The brush carrier ties the robot's floor head together. Datum: midway between the two brushes, x to the rear.

On top:
- brush bearings, 24 mm outside, at (0, ±95). Locate them and the motor seats above, and let a 14 mm hub through.
- posts at (16, ±42), held by M6 screws from below
- roller screws, M6, at (0, ±150), each locked by a nut 3 mm high on the underside, outside the 60 mm brush discs

Below:
- suction shoe, M4 threads at (-11, ±13) and (45, ±19). Within 28 mm of the middle it also rises past the carrier's edges, in front at x = -40.2 and behind at x = 55.2: stay between.
- the collar of a suction spigot at (19, 0), whose 40 mm body passes up through the carrier

Three M3 screws per motor come up from below on a 31 mm circle round each brush axis. The brushes turn close under the carrier, so no heads may stand out there.

The tracks follow behind: between 100 and 140 mm from the middle, stay ahead of x = 48. A roller may take 200 N. 100 a year.

All the neighbours bear on its top or its underside, so a flat plate does it. The blank is laser cut from 6 mm 6061, then milled and drilled, and anodised.

The ends are 80 mm wide and rounded, so in line with the tracks the rear edge stays ahead of x = 44. Between the tracks the rear edge swells back to x = 55, which gives the spigot's 40.3 mm hole and the rear shoe screws metal all round. At 320 mm long, the plate ends 10 mm beyond the roller screws.

Each brush bearing stands in a recess 2.5 mm deep. The bearing rises out of it, so it can centre the motor seat as well. A 20.5 mm hole below lets the hub turn and leaves a ledge 1.75 mm wide under the outer ring.

At 6 mm the plate can sink the M6 post screws' heads, which are 3.7 mm deep, and gives the roller screws six turns of thread. Motor screws are countersunk below, and shoe screws above.

CAD program (CadQuery, mm):

```python
"""Brush carrier. Its origin lies midway between the brushes."""

import math
import cadquery as cq

SIDES = (-1, 1)  # left, right
CLEAR = {2: 2.4, 3: 3.4, 4: 4.5, 5: 5.5, 6: 6.6}
SINK = 2.24  # head of an ISO 10642 screw, in diameters
BEARINGS = {"6001": (12, 28, 8), "6903": (17, 30, 7), "6801": (12, 21, 5), "688": (8, 16, 5), "696": (6, 15, 5), "3901": (12, 24, 10)}
bearing_slip = 0.01
post_x = -217
post_y = 42
head_x, brush_y, inlet_x, front_roller_y = -233, 95, -214, 150  # x here, in post_x and in carrier_rear is the robot's; less head_x, it is the part's
carrier_t = 6
carrier_length = 320
carrier_w = 80
carrier_rear, bulge_y, bulge_r = -178, 20, 20  # the rear edge comes back to here between the tracks, round the inlet
seat_hole = 20.5
brush_motor_circle = 31
bearing_sunk = 2.5
brush_seat_d = BEARINGS["3901"][1] + bearing_slip
shoe_screws = [(inlet_x + x, s * y) for x, y in ((-30, 13), (26, 19)) for s in SIDES]
inlet_pilot_d = 40


def polar(r, angle):
    return r * math.cos(math.radians(angle)), r * math.sin(math.radians(angle))


def circle_of(d, count, first=0):
    return [polar(d / 2, first + 360 * k / count) for k in range(count)]


def countersunk(places, size):
    """A countersunk screw hole at each point of the workplane."""
    return places.cskHole(CLEAR[size], SINK * size, 90)


def tangents(circles):
    """For circles (x, y, r) in anticlockwise order: the outward direction of the tangent that leaves each."""
    return [math.degrees(math.atan2(y1 - y0, x1 - x0) - math.acos((r0 - r1) / math.hypot(x1 - x0, y1 - y0)))
            for (x0, y0, r0), (x1, y1, r1) in zip(circles, circles[1:] + circles[:1])]


def band(circles):
    """The outline of a band that is drawn tight round the circles."""
    ways = tangents(circles)

    def on(k, angle):
        x, y, r = circles[k]
        dx, dy = polar(r, angle)
        return x + dx, y + dy

    outline = cq.Workplane("XY").moveTo(*on(0, ways[-1]))
    for k, way in enumerate(ways):
        outline = (
            outline
            .threePointArc(on(k, way - (way - ways[k - 1]) % 360 / 2), on(k, way))
            .lineTo(*on((k + 1) % len(circles), way))
        )
    return outline.close()


r, end, bulge = carrier_w / 2, (carrier_length - carrier_w) / 2, carrier_rear - bulge_r - head_x
carrier = (
    band([(0, -end, r), (bulge, -bulge_y, bulge_r), (bulge, bulge_y, bulge_r), (0, end, r)])
    .moveTo(inlet_x - head_x, 0)
    .circle(inlet_pilot_d / 2 + 0.15)
    .extrude(carrier_t)
)

# each brush's bearing stands in a recess, and centres its motor seat
carrier = (
    carrier.faces(">Z").workplane(origin=(0, 0, 0))
    .pushPoints([(0, s * brush_y) for s in SIDES])
    .cboreHole(seat_hole, brush_seat_d, bearing_sunk)
)
carrier = carrier.faces(">Z").edges("%CIRCLE").edges(cq.selectors.RadiusNthSelector(0)).chamfer(0.3)

# a thin nut locks each roller's screw
carrier = (
    carrier.faces(">Z").workplane(origin=(0, 0, 0))
    .pushPoints([(0, s * front_roller_y) for s in SIDES])
    .hole(6)
)

top = carrier.faces(">Z").workplane(origin=(0, 0, 0))
carrier = countersunk(top.pushPoints([(x - head_x, y) for x, y in shoe_screws]), 4)

bottom = carrier.faces("<Z").workplane(origin=(0, 0, 0))
carrier = countersunk(
    bottom.pushPoints([(x, s * brush_y + y) for s in SIDES for x, y in circle_of(brush_motor_circle, 3)]), 3
)

bottom = carrier.faces("<Z").workplane(origin=(0, 0, 0))
carrier = countersunk(bottom.pushPoints([(post_x - head_x, s * post_y) for s in SIDES]), 6)

result = carrier
```
